- Spreads the light of three small coloured lamps into a glowing ring under a drone's motor.
- All sizes are from the motor's axis and the flat seat that the motor stands on.
- Seat: 20.4 mm across. A lamp board lies sunk in it, flush with its face, in a groove that reaches out to 18.1 mm across. The lamps stand up from the board.
- Motor: its base is 12.0 mm across up to a height of 2.6 mm, where a flange 13.8 mm across begins. The base must sit hard on the seat.
- The spinning bell, 18 mm across, begins 2.9 mm above the seat.
- Outdoors, beside a warm motor.
- Quantity: 800,000 a year.

The motor's flange overhangs its base by 0.9 mm, and that is enough to trap a ring without screws or glue. The diffuser is 2.5 mm high, 0.1 less than the space under the flange. The motor therefore seats on the arm and never on the diffuser. The bell turns 0.4 mm above it.

Polycarbonate passes the light and stands the motor's warmth. The grade is a milky, light-diffusing one: the walls are smooth, and in clear material the three lamps would show as three bright spots. The milky grade scatters their light, so that the whole ring glows, brightest beside each lamp. In return it swallows a little of the light. The part is moulded as a cap: a 1.1 mm roof, and a skirt about 1.15 mm thick that rests on the rim of the seat and just laps the lamp board's edge. Under the roof, 1.4 mm stays free for the lamps.

The outside is 19.8 mm across, just within the seat, so the ring shows all round but catches on nothing. The hole is 12.3 mm, which leaves 0.15 mm round the motor's base. The top outer edge is rounded by 0.4 mm.

The model, in CadQuery:

```python
"""Motor light diffuser, moulded in milky, light-diffusing polycarbonate."""

import cadquery as cq

BASE_R = 6
BASE_H = 2.6
DIFFUSER_R = 9.9

r, h = DIFFUSER_R, BASE_H - 0.1  # a little lower than the motor's base, which must seat on the arm
diffuser = (
    cq.Workplane("XZ")
    .polyline([(r - 1.15, 0), (r, 0), (r - 0.1, h), (BASE_R + 0.15, h), (BASE_R + 0.15, h - 1.1), (r - 1.25, h - 1.1)])
    .close()
    .revolve(360, (0, 0, 0), (0, 1, 0))
    .faces(">Z")
    .edges(cq.selectors.RadiusNthSelector(-1))
    .fillet(0.4)
)

result = diffuser
```
